This shaft carries a gauge's pointer and is turned half a revolution by a gear sector. Two per gauge, 40,000 a year.

Heights are from the rear plate's front face.
- Plates: rear 1.21 mm thick; front from 7 to 7.91 mm. Both have 1.25 mm bearing holes, and the front plate is lowered over the standing shafts.
- Sector: part of an 80-tooth wheel, module 0.3, 20 degrees, profile shift -0.45, at 4.2 to 4.8 mm. Its pivot is 13.5 mm away, and the ratio is 8.
- Hairspring collet: 3 mm long with a 2.0 mm bore, pressed on from the rear to sit at 0.5 to 3.5 mm.
- Pointer hub: its bore runs from 8.8 to 11.4 mm. The calibrator must be able to pull the hub off and press it on again at any angle.

Torque is about 0.03 N mm.

The ratio gives ten teeth. Cut plainly, so few would be undercut at the root; a profile shift of +0.45 avoids that, and with the wheel's -0.45 the centres stay at 13.5 mm. The teeth are 2 mm wide, from 3.5 to 5.5 mm, so the thin sector stays in mesh whatever the end play.

Nickel silver is turned and then hobbed. The tooth root is 2.52 mm across and the shaft beside it about 2 mm, so the hob runs out freely. The rear part is 2.02 mm, a 0.02 mm press in the collet, which stops against the pinion.

Journals are 1.22 mm, with 0.3 mm of end play between the shoulders. In front, a 1:20 taper from 1.13 to 1.0 mm holds the hub by friction at any angle and lets it be pulled off. It is thinner than the journal, so the front plate slips over it.

CAD program (CadQuery, mm):

```python
"""Pinion shaft.

z runs forward from the face of the gauge's bezel; the rear plate's front face, from which the brief gives heights, is at BASE_Z, -17.8.
"""

from math import acos, atan2, cos, degrees, pi, radians, sin, tan
import cadquery as cq

TAPER = 1 / 20
TAPER_D = 1
TAPER_Z = -6.9
TOP_Z, TOP_T, PILLAR_L, BASE_T = -10.8, 0.91, 7, 1.21
BASE_Z = TOP_Z - PILLAR_L
SOCKET_Z = BASE_Z - BASE_T
JOURNAL_D = 1.22
SHAFT_D = 2
END_PLAY = 0.3
CHAMFER = 0.15
MODULE = 0.3
PINION_TEETH = 10
SHIFT = 0.45
BACKLASH = 0.02
PINION_W = 2
SECTOR_Z = -13.6
LEVER_T = 0.61
COLLET_GRIP = 0.02
PINION_Z = SECTOR_Z + (LEVER_T - PINION_W) / 2
REAR_SHOULDER_Z, FRONT_SHOULDER_Z, JOURNAL_Z = BASE_Z + END_PLAY / 2, TOP_Z - END_PLAY / 2, TOP_Z + TOP_T + 0.3


def polar(r, angle):
    return r * cos(radians(angle)), r * sin(radians(angle))


def heading(v):
    return degrees(atan2(v[1], v[0]))


def turned(*profile):
    """The half section through (diameter, z) corners, revolved about z."""
    section = cq.Workplane("XZ").polyline([(d / 2, z) for d, z in profile]).close()
    return section.revolve(360, (0, 0, 0), (0, 1, 0))


def taper(z):
    """The diameter of the pointer's seat at that depth."""
    return TAPER_D + TAPER * (TAPER_Z - z)


def tip_r(teeth, shift):
    return MODULE * (teeth / 2 + 1 + shift)


def root_r(teeth, shift):
    return MODULE * (teeth / 2 - 1.25 + shift)


def tooth(teeth, shift):
    """One 20 degree involute tooth, on the x axis."""
    pressure, tip, root = radians(20), tip_r(teeth, shift), root_r(teeth, shift)
    base = MODULE * teeth / 2 * cos(pressure)
    half = (pi / 2 + 2 * shift * tan(pressure) - BACKLASH / MODULE) / teeth + tan(pressure) - pressure
    low = max(base, root - 0.02)
    flank = [polar(r, degrees(half - tan(acos(base / r)) + acos(base / r))) for r in (low, (low + tip) / 2, tip)]
    opposite = [(x, -y) for x, y in flank]
    return (
        cq.Workplane("XY", origin=(0, 0, PINION_Z))
        .moveTo(*polar(root - 0.1, heading(opposite[0])))
        .lineTo(*polar(root - 0.1, heading(flank[0])))
        .lineTo(*flank[0])
        .threePointArc(flank[1], flank[2])
        .lineTo(*opposite[2])
        .threePointArc(opposite[1], opposite[0])
        .close()
        .extrude(PINION_W)
    )


def shaft_end(d, start, end):
    """Corners of a journal, from its shoulder to its chamfered end."""
    return [(d, start), (d, end - (CHAMFER if end > start else -CHAMFER)), (d - 2 * CHAMFER, end), (0, end)]


def rear_journal():
    return shaft_end(JOURNAL_D, REAR_SHOULDER_Z, SOCKET_Z - 0.3)[::-1]


def pinion_profile(d):
    seat = SHAFT_D + COLLET_GRIP
    return [*rear_journal(), (seat - CHAMFER, REAR_SHOULDER_Z), (seat, REAR_SHOULDER_Z + CHAMFER), (seat, PINION_Z), (d, PINION_Z), (d, PINION_Z + PINION_W),
            (SHAFT_D, PINION_Z + PINION_W), (SHAFT_D, FRONT_SHOULDER_Z), (JOURNAL_D, FRONT_SHOULDER_Z), (JOURNAL_D, JOURNAL_Z),
            *[(taper(z), z) for z in (JOURNAL_Z + 0.1, TAPER_Z)], (0, TAPER_Z)]


one = tooth(PINION_TEETH, SHIFT)
pinion = turned(*pinion_profile(2 * root_r(PINION_TEETH, SHIFT)))
for i in range(PINION_TEETH):
    pinion = pinion.union(one.rotate((0, 0, 0), (0, 0, 1), i * 360 / PINION_TEETH))

result = pinion
```
